- Covers the end of a tilting camera head's shaft on one side.
- Datum: the flat outer face of the aluminium cheek that turns with the shaft. The 6 mm shaft ends flush with this face, and the cheek's end is rounded to 16 mm radius about the shaft.
- The nearest screw heads begin 45 mm from the shaft's axis.
- It turns with the cheek and carries no load but knocks and the brush of loose cables.
- Rain must not stand in the joint between shaft and cheek.
- Removed only when the head is overhauled. 100 a year.

The cap only has to cover a flush shaft end, so it is a plain disc glued to the cheek. Glue needs no holes, and it seals the joint round the shaft. The cheek offers a face of 16 mm radius, about 780 mm² without the shaft's end, which is ample for a piece of some 5.5 g.

At 30 mm across, the disc stays 1 mm inside the cheek's rounded end and still has about 680 mm² for the glue. It is 8 mm thick. A 2 mm chamfer round the outer edge lets cables slide over its outer face as the head moves. A disc of 36 mm spoils this: it reaches 2 mm past the rounded end, and a cable that rides up the cheek's end can hook behind its square underside and pull at the glue.

PA12 is tough enough for knocks and does not corrode. Printing from powder needs no tool, and a year's hundred fit into a few builds.

CAD program (OpenSCAD, mm):

```openscad
// Tilt cap.

$fn = 96;

radius = 15;  // 1 mm inside the cheek's rounded end, so that no cable hooks behind it
height = 8;
chamfer = 2;

rotate_extrude()
    polygon([
        [0, 0],
        [radius, 0],
        [radius, height - chamfer],
        [radius - chamfer, height],
        [0, height]
    ]);
```
